Design the rear body cover of a driverless floor sweeper, 300 a year, for outdoor rental use with knocks and ramps. Measured from the floor under the rear axle, it bolts to a bulkhead 100 mm ahead with eight M6 screws, 356 mm each side of centre at heights of 440, 575, 710 and 845 mm; it clears 250 mm tyres whose outer faces lie 420 mm from centre, and surrounds two panels flush with a plane 324 mm behind: a drawer front 602 mm wide that reaches 461 mm up, and a hatch cover of 524 × 242 mm centred 631 mm up. It also carries five 22 mm controls and a small screen facing a standing user, sixteen 20 mm sensors, a 46 mm camera 800 mm up, air vents in both flanks, and two grab handles with feet 124 mm apart, each pulled with 300 N. The side doors end 4 mm ahead of it, on a line that slants back into the wheel arch below 372 mm. Its top leaves room for a lid 650 mm wide, whose hinges reach 28 mm behind the axle, and for the foot of the lidar's mast, 256 mm wide, which ends 130 mm behind the axle.

A body-sized cover that gets knocked, at 300 a year, suits rotomoulded polyethylene with a 5 mm wall. I mould it as a closed shell and rout it open, so the front wall stays as a flange round a mouth that is 680 mm wide at the screws. Eight countersunk seats in that flange take rivet nuts for the bulkhead screws.

The drawer and hatch openings leave 3 mm round their panels. The wheel arches have a 140 mm radius and sit 6 mm behind the axle, which leaves 21 mm behind the tyre. Behind the wheels the lower edge climbs to 190 mm, to clear ramps.

Above 826 mm the back slopes at 45 degrees, so controls and screen face a standing user. The rear corners have a 120 mm radius, which lets the melt coat them evenly. How far the wall gives under a 300 N pull on a handle needs a test.

The part in FreeCAD (millimetres):

```python
"""Tail."""

import math
import FreeCAD as App
import Part
from FreeCAD import Vector

HALF = 425  # half the body's width
SILL = 65  # underside of the closed shell as moulded; it is all routed away
WALL = 5
SEAM, POOL_R = 4, 2.8  # gap between covers; the melt rounds the inside of a sharp edge
TAIL_FRONT = -100
DOOR_SPLIT = 372
SHOULDER = [(-1200, 640), (-1120, 666), (-1048, 692), (-956, 733), (-867, 778), (-783, 823), (-660, 884), (-536, 940), (-401, 992), (-260, 1037), (-153, 1061), (-80, 1070), (10, 1072), (140, 1064), (400, 1030)]  # y, z
TUMBLE, TUMBLE_HIGH, SHOULDER_R = 56, 280, 14  # the flank leans in toward the shoulder
SCOOP_DEEP, SCOOP_EDGE = 26, 44
SCOOP = [(-640, -20), (-640, 200), (-634, 400), (-606, 514), (-560, 602), (-500, 660), (-399, 738), (-258, 822), (-112, 893), (-50, 920), (5, 928), (55, 904), (105, 845), (145, 780), (156, 720), (142, 640), (112, 490), (104, 340), (104, 150), (104, -20)]
FENDER_R, ARCH_R, ARCH_Y = (165, 340), 140, 6
KNEE = (-24, 232)  # the rear seam slants from the doors' split to this point in the wheel arch
TAIL_BACK, TAIL_KNEE, TAIL_R = 324, 826, 120  # the back slopes at 45 degrees above the knee
HEEL = [(ARCH_Y, 110), (260, 190)]  # behind the wheel the tail's lower edge rises, to clear ramps: y, z
VENT = [(-36, 903), (10, 922), (52, 900), (140, 782), (148, 728), (116, 716)]
LID_EDGE = (325, -948)
FOOT_Y = (-412, 130)
FOOT_HALF = 128
SONAR_D = 20  # ultrasonic heads, in pairs: place and the way that they look
TAIL_SONARS = [((425, y, z), (1, 0, 0)) for y, z in ((192, 726), (192, 699), (178, 296), (178, 269))]
REAR_SONARS, REAR_CAMERA_Z = [(335, 269), (335, 296), (287, 573), (287, 600)], 800  # x, z; they watch the mast's shadow
EYE_D = 46
HANDLE_SPAN = 124
TAIL_BOLTS = [(356, z) for z in range(440, 850, 135)]
TAIL_MOUTH = [(376, 30, 0), (376, 340), (340, 390), (340, 880), (329, 960), (329, 1110, 0)]
HOPPER_DOOR, LID_NOTCH = (304, 464), 32
PANEL_Z = 965  # middle of the controls on the sloping back
STOPS_AT, KEY_AT, SCREEN_SCREWS = [(175, 35), (-175, 35)], (175, -45), (150, 75)
SOCKET_AT, LEVER_AT = (-140, -98), (-175, -45)
RIVET_HEAD = 1.5
COVER_NUTS = {5: (7, 16, 7), 6: (9, 18, 8)}  # countersunk rivet nuts for plastics: hole, length, length of thread
WHEEL_R = 125
BOX_HALF = 262
HATCH = (2 * BOX_HALF, 242)
HATCH_Z = 631
X, Y, Z = Vector(1, 0, 0), Vector(0, 1, 0), Vector(0, 0, 1)
SIDES = (1, -1)


def level(table, y):
    """The height at y of a smooth line through a table of (y, z)."""
    k = min(max(sum(p[0] <= y for p in table) - 1, 0), len(table) - 2)
    near = [(table[max(i - 1, 0)], table[min(i + 1, len(table) - 1)]) for i in (k, k + 1)]
    p, q = [(b[1] - a[1]) / (b[0] - a[0]) for a, b in near]
    (y0, z0), (y1, z1) = table[k:k + 2]
    h = y1 - y0
    t = (y - y0) / h
    return (1 + 2 * t) * (1 - t) ** 2 * z0 + t * (1 - t) ** 2 * h * p + t * t * (3 - 2 * t) * z1 + t * t * (t - 1) * h * q


def brick(x0, x1, y0, y1, z0, z1):
    return Part.makeBox(x1 - x0, y1 - y0, z1 - z0, Vector(x0, y0, z0))


def rod(at, way, d, length):
    return Part.makeCylinder(d / 2, length, at, way)


def figure(points, r=0):
    """A flat polygon with rounded corners; a point's third number is its own radius."""
    corners = [Vector(p[0], p[1], 0) for p in points]
    rounds = []
    for k, p in enumerate(points):
        radius = p[2] if len(p) > 2 else r
        at = corners[k]
        a = (corners[k - 1] - at).normalize()
        b = (corners[(k + 1) % len(corners)] - at).normalize()
        half = a.getAngle(b) / 2
        reach = radius / math.tan(half)
        middle = at + (a + b).normalize() * (radius / math.sin(half) - radius)
        rounds.append((at + a * reach, middle, at + b * reach))
    edges = []
    for k, (start, middle, end) in enumerate(rounds):
        edges.append(Part.makeLine(rounds[k - 1][2], start))
        if (end - start).Length > 1e-6:
            edges.append(Part.Arc(start, middle, end).toShape())
    return Part.Face(Part.Wire(edges))


def pane(u0, u1, v0, v1, r=0):
    return figure([(u0, v0), (u1, v0), (u1, v1), (u0, v1)], r)


def centred(length, width, r):
    return pane(-length / 2, length / 2, -width / 2, width / 2, r)


def side_view(shape, x):
    """A flat shape stood up as (y, z) at x."""
    return shape.transformed(App.Placement(X * x, App.Rotation(Vector(1, 1, 1), 120)).toMatrix())


def across(face, x0=-600, x1=600):
    """A side view (y, z) drawn out along x."""
    return side_view(face, x0).extrude(X * (x1 - x0))


def lengthwise(face, y0, y1):
    """A front view (x, z) drawn out along y."""
    return face.transformed(App.Placement(Y * y0, App.Rotation(X, 90)).toMatrix()).extrude(Y * (y1 - y0))


def upright(face, z0, z1):
    """A plan (x, y) drawn out along z."""
    return face.translated(Z * z0).extrude(Z * (z1 - z0))


def spline(points):
    curve = Part.BSplineCurve()
    curve.interpolate(points)
    return curve.toShape()


def flowing(points, left=0.0, count=40):
    """A spline through flat points, moved sideways by left."""
    line = spline([Vector(p[0], p[1], 0) for p in points])
    length = line.Length
    steps = [line.FirstParameter, *(line.getParameterByLength(length * k / count) for k in range(1, count)), line.LastParameter]
    return spline([line.valueAt(t) + Z.cross(line.tangentAt(t)) * left for t in steps])


def ends(line):
    return line.valueAt(line.FirstParameter), line.valueAt(line.LastParameter)


def below(table, rise=0.0):
    """All that lies under a line of the side view."""
    line = flowing(table, rise)
    a, b = ends(line)
    legs = Part.makePolygon([b, Vector(b.x, -50, 0), Vector(a.x, -50, 0), a])
    return across(Part.Face(Part.Wire([line, *legs.Edges])))


def nearest(shape, near):
    """The face that lies nearest to a point."""
    point = Part.Vertex(Vector(*near))
    return min(shape.Faces, key=lambda face: face.distToShape(point)[0])


def rim(shape, near):
    """The edges round the face that lies nearest to a point."""
    return nearest(shape, near).Edges


def border(shape, *near):
    """The edges round a patch of such faces."""
    edges = [edge for point in near for edge in rim(shape, point)]
    return [edge for edge in edges if sum(edge.isSame(other) for other in edges) == 1]


def flank(y, w, top):
    """The body's section at y, carried on above the shoulder's height."""
    knee, lean = top - TUMBLE_HIGH / 2, Vector(-TUMBLE, 0, TUMBLE_HIGH / 2).normalize()
    inward, run = Vector(-lean.z, 0, lean.x), TUMBLE_HIGH / 2
    corner = Vector(HALF, y, knee)
    left = [Vector(HALF - w, y, 0), corner - Z * run - X * w, corner + (inward - X) * (w / (1 + lean.z)), corner + lean * (1.2 * run) + inward * w]
    right = [Vector(-p.x, p.y, p.z) for p in left]
    curves = []
    for p in (left, right):
        curve = Part.BezierCurve()
        curve.setPoles(p[1:])
        curves.append(curve.toShape())
    return Part.Wire([Part.makeLine(left[0], left[1]), curves[0], Part.makeLine(left[3], right[3]),
                      curves[1], Part.makeLine(right[1], right[0]), Part.makeLine(right[0], left[0])])


def scoop(w=0):
    """The hollow in the left flank, with the fender that swells out of it."""
    slope = SCOOP_EDGE / SCOOP_DEEP
    rims = []
    for x in (HALF - SCOOP_DEEP - w, HALF + 4):
        line = flowing(SCOOP, (x - HALF) * slope + w * math.hypot(1, slope), 90)
        a, b = ends(line)
        rims.append(side_view(Part.Wire([line, Part.makeLine(b, a)]), x))
    flare = (FENDER_R[1] - FENDER_R[0]) / SCOOP_DEEP
    fender = Part.makeCone(FENDER_R[1] + 2 * flare, FENDER_R[0] - 12 * flare, SCOOP_DEEP + 14)
    fender.Placement = App.Placement(Vector(HALF - SCOOP_DEEP - 2 - w, 0, WHEEL_R), App.Rotation(Y, 90))
    return Part.makeLoft(rims, True, True).cut(fender)


def wheel_arch():
    r, y = ARCH_R, ARCH_Y
    a, b = Vector(y - r, WHEEL_R, 0), Vector(y + r, WHEEL_R, 0)
    legs = Part.makePolygon([a, Vector(y - r, SILL - 25, 0), Vector(y + r, SILL - 25, 0), b])
    return Part.Face(Part.Wire([*legs.Edges, Part.Arc(b, Vector(y, WHEEL_R + r, 0), a).toShape()]))


def before_seam(shift):
    """All that lies ahead of the seam between doors and tail, moved back by shift."""
    slant = math.atan2(KNEE[0] - TAIL_FRONT, DOOR_SPLIT - KNEE[1])
    y, z = TAIL_FRONT + shift, DOOR_SPLIT + shift * math.tan(slant / 2)
    return across(figure([(-800, 0), (y + z * math.tan(slant), 0), (y, z), (y, 1200), (-800, 1200)]))


def tail_form(w=0):
    form = Part.Face(flank(TAIL_FRONT - 20, w, level(SHOULDER, TAIL_FRONT))).extrude(Y * 600)
    back, knee = TAIL_BACK - w, TAIL_KNEE - w * math.tan(math.pi / 8)
    form = form.common(across(figure([(-300, -20), (back, -20), (back, knee, 170 - w), (back - 330, knee + 330), (-300, knee + 330)])))
    corner = [e for e in form.Edges if abs(e.CenterOfMass.x) > 300 and e.BoundBox.YMin > 0]
    form = form.makeFillet(TAIL_R - w, corner)
    form = form.common(below(SHOULDER, -w))
    form = form.makeFillet(SHOULDER_R - w, [e for e in rim(form, (0, -30, 1080)) if e.CenterOfMass.y > TAIL_FRONT - 15])
    form = form.cut(brick(-600, 600, -300, 400, -50, SILL + w))
    form = form.cut(before_seam(w))
    hollow = scoop(w)
    form = form.cut(hollow)
    form = form.cut(hollow.mirror(Vector(0, 0, 0), X))
    if w:
        form = form.makeFillet(POOL_R + 1.2, border(form, (0, TAIL_FRONT, 700), (0, *KNEE), (0, 200, SILL)))
    return form


def spot(form, near, way):
    """The point and outward direction of a cover's outside where a line through near, along way, comes out."""
    near = Vector(*near)
    inside = Part.makeLine(near - way * 100, near + way * 100).common(form)
    point = min((v.Point for v in inside.Vertexes), key=lambda p: (p - near).Length)
    face = nearest(form, point)
    normal = face.normalAt(*face.Surface.parameter(point))
    return point, normal if normal.dot(way) > 0 else -normal


def paired(places):
    """Places on the left side, and their mirror images on the right."""
    return places + [(Vector(-p.x, p.y, p.z), Vector(-way.x, way.y, way.z)) for p, way in places if p.x > 1]


def whole(half, r):
    """A symmetric outline from its left half."""
    return figure([*half, *((-p[0], *p[1:]) for p in half[::-1])], r)


def sunk(places, d, depth=12):
    return [rod(p + way * 3, -way, d, depth + 3) for p, way in places]


def nut_seats(places, d):
    """Countersunk holes for the covers' rivet nuts."""
    r = COVER_NUTS[d][0] / 2
    seats = []
    for p, way in places:
        seats.append(Part.makeCylinder(r, 8 - RIVET_HEAD, p - way * 8, way))
        seats.append(Part.makeCone(r, r + RIVET_HEAD + 1, RIVET_HEAD + 1, p - way * RIVET_HEAD, way))
    return seats


def on_panel(u, v):
    rise = v / math.sqrt(2)
    return Vector(-u, TAIL_BACK + TAIL_KNEE - PANEL_Z - rise, PANEL_Z + rise), Vector(0, 1, 1).normalize()


def tail_spots(form):
    splay = Vector(0.55, 1, 1)
    grips = [spot(form, (x, TAIL_BACK + TAIL_KNEE - z - 12, z), splay) for x, z in ((312, 1005), (334, 920))]
    along = (grips[1][0] - grips[0][0]).normalize()
    out = grips[0][1] + grips[1][1]
    out = (out - along * out.dot(along)).normalize()
    middle = (grips[0][0] + grips[1][0]) * 0.5
    return {"sonars": paired([(Vector(*p), Vector(*way)) for p, way in TAIL_SONARS] + [spot(form, (x, TAIL_BACK, z), Y) for x, z in REAR_SONARS]),
            "bolts": paired([(Vector(x, TAIL_FRONT, z), -Y) for x, z in TAIL_BOLTS]),
            "feet": paired([(middle + along * (s * HANDLE_SPAN / 2), out) for s in SIDES]),
            "switches": [on_panel(*p) for p in (*STOPS_AT, KEY_AT, SOCKET_AT, LEVER_AT, (0, 0))],
            "screen": [on_panel(u * SCREEN_SCREWS[0] / 2, v * SCREEN_SCREWS[1] / 2) for u in SIDES for v in SIDES]}


def tail_windows():
    notch, foot = LID_EDGE[0] + SEAM, FOOT_HALF + SEAM
    hem = HEEL[1][1]
    heel = figure([(ARCH_Y, SILL - 25), (TAIL_BACK + 20, SILL - 25), (TAIL_BACK + 20, hem), (*HEEL[1], 100), HEEL[0]])
    return {"front": whole(TAIL_MOUTH, 20), "arch": wheel_arch(), "heel": heel, "vent": figure(VENT, 9),
            "back": whole([(HALF, 30, 0), (HALF, hem), (HOPPER_DOOR[0], hem), HOPPER_DOOR], 12),
            "hatch": centred(HATCH[0] + 6, HATCH[1] + 6, 13).translated(Vector(0, HATCH_Z, 0)),
            "port": Part.Face(Part.Wire([Part.makeCircle(EYE_D / 2, Vector(0, REAR_CAMERA_Z, 0))])),
            "top": whole([(notch, TAIL_FRONT - 30, 0), (notch, LID_NOTCH), (foot, LID_NOTCH, 3), (foot, FOOT_Y[1] + SEAM, foot - 35)], 8)}


def make_tail():
    form = tail_form()
    windows, spots = tail_windows(), tail_spots(form)
    tail = form.cut(tail_form(WALL))
    tail = tail.cut(lengthwise(windows["front"], -120, 200).common(before_seam(WALL + 3)))
    tail = tail.cut(brick(-375, 375, 0, 340, 40, HEEL[0][1]))
    tail = tail.cut([lengthwise(windows[name], TAIL_BACK - 40, 340) for name in ("back", "hatch", "port")])
    tail = tail.cut(upright(windows["top"], 985, 1100))
    tail = tail.cut([across(windows[name], s * 370, s * 440) for name in ("arch", "heel", "vent") for s in SIDES])
    tail = tail.cut(sunk(spots["sonars"], SONAR_D) + nut_seats(spots["bolts"], 6) + sunk(spots["feet"], 12.5) + sunk(spots["switches"], 22.5) + sunk(spots["screen"], 4.5))
    return tail.removeSplitter()


result = make_tail()
Part.show(result)
```
